Two posts per machine, 6,000 a year, hold down the far end of a plastic hood on a rescue machine. Taking the top of the machine's floor as datum, the hood's boss ends at 50 mm, with an M4 threaded insert 8 mm deep. The floor is 3.5 mm thick and has a 4.5 mm hole, through which an M4 x 12 screw comes up from below. The post is fitted to the hood first, and goes down into the machine with it. A wall stands 5.8 mm from its axis on one side. If someone lifts the machine by its hood, one post might carry all 77 N. It stays dry.

The post has to be turned tight into the hood with a spanner, so it is made from 8 mm hexagon bar, which needs no flats milled and clears the wall. Aluminium is strong enough and light, and the lathe makes both ends.

The hexagon is 50 mm long, so its two faces set the hood's height above the floor. On top stands an M4 stud of 7 mm, 1 mm short of the insert's depth, so the shoulder seats before the stud touches bottom. A neck 1.5 mm long and 3 mm in diameter under the thread lets that shoulder lie flat on the boss. It is the weakest section, and 77 N there is 77 / 7.1 = 11 MPa.

The lower end is tapped M4, 11 mm deep, in a hole drilled to 14 mm. The screw reaches 8.5 mm into it, about twice its diameter, and cannot run out of thread before its head clamps the floor.

The part in FreeCAD (millimetres):

```python
"""Short pillar."""

import math

import FreeCAD as App
import Part
from FreeCAD import Vector

FLOOR_Z, FLOOR_T = 378, 3.5
PILLAR_TOPS = {-66: 539.5, 66: 431.5}
PILLAR_AF, PILLAR_STUD, PILLAR_TAP = 8, 7, 11
TAP_DRILL_EXTRA = 3


def turned(profile):
    """A piece from its half section, (radius, z) all round."""
    points = [Vector(r, 0, z) for r, z in profile]
    face = Part.Face(Part.makePolygon(points + points[:1]))
    return face.revolve(Vector(0, 0, 0), Vector(0, 0, 1), 360)


FLOOR_TOP = FLOOR_Z + FLOOR_T
y = max(PILLAR_TOPS)

length = PILLAR_TOPS[y] - FLOOR_TOP
corner = PILLAR_AF / 2 / math.cos(math.radians(30))
points = [Vector(corner * math.cos(math.radians(60 * i)), corner * math.sin(math.radians(60 * i)), 0) for i in range(6)]
post = Part.Face(Part.makePolygon(points + points[:1])).extrude(Vector(0, 0, length))
post = post.fuse(turned([(0, length), (1.5, length), (1.5, length + 1.5), (2, length + 1.5), (2, length + PILLAR_STUD - 0.5), (1.5, length + PILLAR_STUD), (0, length + PILLAR_STUD)]))
post = post.cut(Part.makeCylinder(2, PILLAR_TAP))
post = post.cut(Part.makeCylinder(1.65, PILLAR_TAP + TAP_DRILL_EXTRA))

result = post.removeSplitter()
Part.show(result)
```
